Stacked 33 mm high, these sheets form both the magnetic core and the outer wall of a two-phase stepper motor; positions are from the shaft's axis. Inside turns a 51.8 mm rotor with 50 teeth, and 51.97 mm registers centre on the bore; eight coils of forty turns of 0.7 mm wire are wound in place at 45° steps; four M4 tie screws pass at (36.5, 21) mm and every 90°, a 4 mm earth pin sits at (36.5, -21) mm, and M6 screws with 11 mm washers lie on a 104 mm circle at 45° to the axes, reached along the stack. The motor must give 0.8 N m at 2.5 A a phase, inside a 100 mm square in factory air, and 198,000 sheets are needed a year.

198,000 sheets a year call for stamping, in 0.5 mm M400-50A with a coating that can be welded through.

Eight poles at 45° stand 6.25 rotor pitches apart. The quarter pitch left over shifts neighbouring poles into two phases, and each pole carries six teeth. Poles are 11 mm wide. The yoke is 7 mm at the flats and about 6.4 mm at the notches, more than the 5.5 mm that half a pole's flux needs. Shoes 3.5 mm thick feed the outer teeth, and the 2.7 mm slot mouths pass the 0.7 mm wire.

The outline is an 85 mm square with a notch in each corner. The notches clear the M6 washers by more than 3 mm and leave a straight way for the key. The tie holes sit in the lobes beside them, outside the slots.

The bore is 52 mm, which leaves a 0.1 mm air gap; it is honed after the stack is welded, because loose sheets wouldn't line up closely enough.

The part in build123d (millimetres):

```python
"""Stator lamination."""

from math import cos, radians, sin, tan
from build123d import *

MOTOR_FRAME = 85
CLEAR = {3: 3.4, 4: 4.5, 5: 5.5, 6: 6.6}
MOTOR_FLAT, NOTCH_SLOPE, NOTCH_R, EDGE_R = 52, 13, 4, 3
TIE_AT = (36.5, 21)
COVER_AT = (36.5, -21)
SHEET = 0.5
POLES = 8
ROTOR_TEETH = 50
TOOTH_PITCH = 360 / ROTOR_TEETH
BORE, POLE_TEETH, POLE_W, SHOE_AT, YOKE_AT, SHOE_ANGLE = 52, 6, 11, 29.5, 35.5, 19.5     # each shoe's neck is wider than the two teeth that it feeds
TOOTH_GAP = 1.9
STATOR_TOOTH_H = 1.2
EARTH_PIN_D = 4


def polar(radius, angle):
    return radius * cos(radians(angle)), radius * sin(radians(angle))


def spun(point, angle):
    c, s = polar(1, angle)
    return (point[0] * c - point[1] * s, point[0] * s + point[1] * c, *point[2:])


def four(point):
    return [spun(point, angle) for angle in range(0, 360, 90)]


def ring_of(diameter, count, start=0):
    return [polar(diameter / 2, start + 360 * k / count) for k in range(count)]


def rounded(corners, z=0):
    """A face through corners (x, y) or (x, y, radius)."""
    with BuildSketch(Plane.XY.offset(z)) as face:
        with BuildLine():
            Polyline([c[:2] for c in corners], close=True)
        make_face()
        for radius in sorted({c[2] for c in corners if len(c) > 2}):
            spots = [Vector(*c[:2]) for c in corners if c[2:] == (radius,)]
            fillet([v for v in face.vertices() if any((Vector(v) - s).length < 1e-6 for s in spots)], radius)
    return face.sketch


def notched(width, flat, slope, notch_r, edge_r, grow=0):
    """Corners of a square with a notch for a screw head at each corner, grown all round by grow."""
    half, lean = width / 2 + grow, tan(radians(slope))
    side = flat / 2 + grow / cos(radians(slope)) - grow * lean
    root = (side + half * lean) / (1 + lean)
    quarter = [(half, side, edge_r + grow), (root, root, notch_r - grow), (side, half, edge_r + grow)]
    return [spun(corner, angle) for angle in range(0, 360, 90) for corner in quarter]


def motor_outline(grow=0):
    return notched(MOTOR_FRAME, MOTOR_FLAT, NOTCH_SLOPE, NOTCH_R, EDGE_R, grow)


def octagon(apothem, *radius):
    return [(*point, *radius) for point in ring_of(2 * apothem / cos(radians(180 / POLES)), POLES, 180 / POLES)]


def winding_slot(bore, pole_w, shoe_at, yoke_at, shoe_angle):
    """Corners of the slot between the pole on X and the next one; its mouth reaches into the bore."""
    side = [polar(bore / 2 - 1.5, shoe_angle), (shoe_at, shoe_at * tan(radians(shoe_angle))), (shoe_at, pole_w / 2), (yoke_at, pole_w / 2)]
    return [*side, octagon(yoke_at)[0], *(spun((x, -y), 360 / POLES) for x, y in reversed(side))]


def pole_gap_angles(teeth):
    return [360 / POLES * pole + TOOTH_PITCH * (k - (teeth - 2) / 2) for pole in range(POLES) for k in range(teeth - 1)]


def tooth_gaps(tip_d, depth, width, angles):
    """Centre lines of the round-bottomed gaps between teeth; depth is positive outward from tip_d."""
    way = 1 if depth > 0 else -1
    return [(polar(tip_d / 2 + depth - way * width / 2, a), polar(tip_d / 2 - way * width / 2, a)) for a in angles]


def slots(lines, width):
    with BuildSketch() as sketch:
        for a, b in lines:
            SlotCenterPoint(((a[0] + b[0]) / 2, (a[1] + b[1]) / 2), b, width)
    return sketch.sketch


def discs(points, diameter, z):
    with BuildSketch(Plane.XY.offset(z)) as sketch:
        with Locations(*points):
            Circle(diameter / 2)
    return sketch.sketch


TIE_HOLES, COVER_HOLES = four(TIE_AT), four(COVER_AT)
EARTH_PIN_HOLE = COVER_HOLES[0]
STATOR_SLOT = winding_slot(BORE, POLE_W, SHOE_AT, YOKE_AT, SHOE_ANGLE)
STATOR_GAPS = tooth_gaps(BORE, STATOR_TOOTH_H, TOOTH_GAP, pole_gap_angles(POLE_TEETH))

# The stack is gauged to its height, not counted; after welding its faces are ground to 0.05 and its bore is honed. It is drawn as equal sheets
with BuildPart() as lamination:
    with BuildSketch():
        add(rounded(motor_outline()))
        Circle(BORE / 2, mode=Mode.SUBTRACT)
        with PolarLocations(0, POLES):
            add(rounded(STATOR_SLOT), mode=Mode.SUBTRACT)
        add(slots(STATOR_GAPS, TOOTH_GAP), mode=Mode.SUBTRACT)
        add(discs(TIE_HOLES, CLEAR[4], 0), mode=Mode.SUBTRACT)
        add(discs([EARTH_PIN_HOLE], EARTH_PIN_D, 0), mode=Mode.SUBTRACT)
    extrude(amount=SHEET)

result = lamination.part
```
